- Visible front of the leftmost of three drawers in a lab instrument; staff pull the drawer by its edges, with up to 50 N.
- Datum: x from the drawer's middle, z from the bench, in mm.
- Behind it: a 2 mm metal wall, with M3 x 6 screws from the rear at x ±78, z 132 and 168.
- To its right, the next front begins at x 109. Above it, a hinged flap begins at z 197.1.
- It lies before a shallow recess of the case, whose left edge is at x −111.5 and lower edge at z 68, with a corner radius of 19.
- A push button snaps in at x 66, z 110: bezel 38 x 20, body 33.9 x 15.9 with round ends, barbs 8 behind the bezel.
- Wiped with alcohol and splashed with buffer.
- 200 a year.

At 200 a year a mould of this size is hard to pay back, so the panel is milled from ABS sheet, face down, then turned over to blend its edge.

The button's barbs settle the thickness at 8 mm. The panel is 216 wide, which leaves 1 mm to the next front, and runs from z 70 to 197, just under the flap.

Only the lower left corner is an outer corner of the row. It gets a radius of 16, to follow the recess's 19, and the left and lower edges a 3 mm blend. The other two edges stay square, so that the gaps to their neighbours look even.

Four blind holes of 4 mm, 5.5 deep, take melted-in M3 inserts and leave 2.5 mm of face. A 50 N pull at the lower edge acts 62 mm from the screws: 3,100 N mm, or about 1.4 MPa over the panel's full width.

CAD program (CadQuery, mm):

```python
"""Left drawer front."""

import cadquery as cq


def both(half, middle=0):
    return middle - half, middle + half


def grid(us, vs):
    return [(u, v) for v in vs for u in us]


INSERT = 4
SEAM = 0.5
BAY_PITCH = 217
FRONT_T = 8
FRONT_HALF = BAY_PITCH / 2 - SEAM
FRONT_Z = (70, 197)
FRONT_R = 16
FRONT_BLEND = 3
FRONT_SCREWS, DRAWER_BUTTON, DRAWER_BUTTON_SIZE = grid(both(78), (132, 168)), (66, 110), (38, 20)

result = (
    cq.Workplane("XZ")
    .center(0, sum(FRONT_Z) / 2)
    .rect(2 * FRONT_HALF, FRONT_Z[1] - FRONT_Z[0])
    .extrude(FRONT_T)
    .edges("|Y").edges("<X and <Z").fillet(FRONT_R)
    .faces("<Y").edges("<X or <Z or %CIRCLE").fillet(FRONT_BLEND)
    .copyWorkplane(cq.Workplane("XZ"))
    .pushPoints(FRONT_SCREWS)
    .circle(INSERT / 2)
    .cutBlind(INSERT + 1.5)
    .copyWorkplane(cq.Workplane("XZ"))
    .pushPoints([DRAWER_BUTTON])
    .slot2D(DRAWER_BUTTON_SIZE[0] - 4, DRAWER_BUTTON_SIZE[1] - 4)
    .cutBlind(FRONT_T)
)
```
